- Top wall of a steel wall cabinet, 600 × 600 mm outside, that is hosed down.
- Datum: the cabinet's centre line and the outer face of its back.
- Back and sides are one 1.5 mm steel sheet. The roof fits between the sides' inner faces at ±298.5 mm, in front of the back's inner face at 1.5 mm. The inside corners there have a 1.5 mm radius.
- The sides end in front in a folded rim. Its lip lies 279 to 287 mm from the centre line, with its face at 204.5 mm. The roof must continue that lip round the corners.
- The door's foam seal covers 273 to 288 mm from the centre and presses on the lip; the whole seal takes about 60 N.
- Water that runs off the top must not enter when the door opens.
- 1,000 a year.

The roof has to close the box and carry one side of an unbroken sealing lip. I make it from 1.5 mm DC01, laser cut and bent, which needs no special tools at 1,000 a year. It is welded in and then powder coated.

The sheet is 597 mm wide, to fit between the sides. Three bends shape the front edge: inward at 189 mm depth, forward along a neck 279 mm from the centre, and outward to 287 mm. The lip's face lies at 204.5 mm, where the foam meets it. Between flange and lip stays a channel 14 mm wide, which catches water from the top and leads it sideways, outside the seal.

At both ends the folded edge is cut at 45°, with small steps at the bends, so that it meets the sides' rims in a seam that can be welded and ground flush. The two back corners are cut off by 1.5 mm to clear the radius of the neighbouring sheet.

The model, in CadQuery:

```python
"""Roof."""

import cadquery as cq

size = 600
body_d = 189
half = size / 2
wall, bend_r = 1.5, 1.5
opening, lip_edge, lip_z = 279, 287, 204.5  # the gutter: from the centre to its neck and its lip's edge; the lip's face

r, outer = bend_r, bend_r + wall

# The front edge of a wall, folded in, forward and out again.
roof = (
    cq.Workplane("YZ", origin=(wall - half, 0, 0))
    .moveTo(half - wall, wall)
    .hLineTo(half)
    .vLineTo(body_d - outer)
    .tangentArcPoint((-outer, outer))
    .hLineTo(opening + wall + r)
    .tangentArcPoint((-r, r))
    .vLineTo(lip_z - wall - r)
    .tangentArcPoint((r, r))
    .hLineTo(lip_edge)
    .vLineTo(lip_z)
    .hLineTo(opening + outer)
    .tangentArcPoint((-outer, -outer))
    .vLineTo(body_d - wall + outer)
    .tangentArcPoint((outer, -outer))
    .hLineTo(half - wall - r)
    .tangentArcPoint((r, -r))
    .close()
    .extrude(size - 2 * wall)
)

mitre_in, mitre_out = opening + bend_r + wall, half - bend_r - wall

# Roof, mitred to the sides' folded rims.
mitre = [(opening, opening), (opening, mitre_in), (mitre_in, mitre_in), (mitre_out, mitre_out), (mitre_out, half), (half, half), (half, opening)]
corner = [(half - wall, wall), (half - wall, wall + bend_r), (mitre_out, wall)]
for s in (1, -1):
    mitre_cut = (
        cq.Workplane("XY", origin=(0, 0, body_d - bend_r - wall))
        .polyline([(s * x, y) for x, y in mitre])
        .close()
        .extrude(lip_z - (body_d - bend_r - wall))
    )
    corner_cut = (
        cq.Workplane("XZ")
        .polyline([(s * x, z) for x, z in corner])
        .close()
        .extrude(half, both=True)
    )
    roof = roof.cut(mitre_cut).cut(corner_cut)

result = roof
```
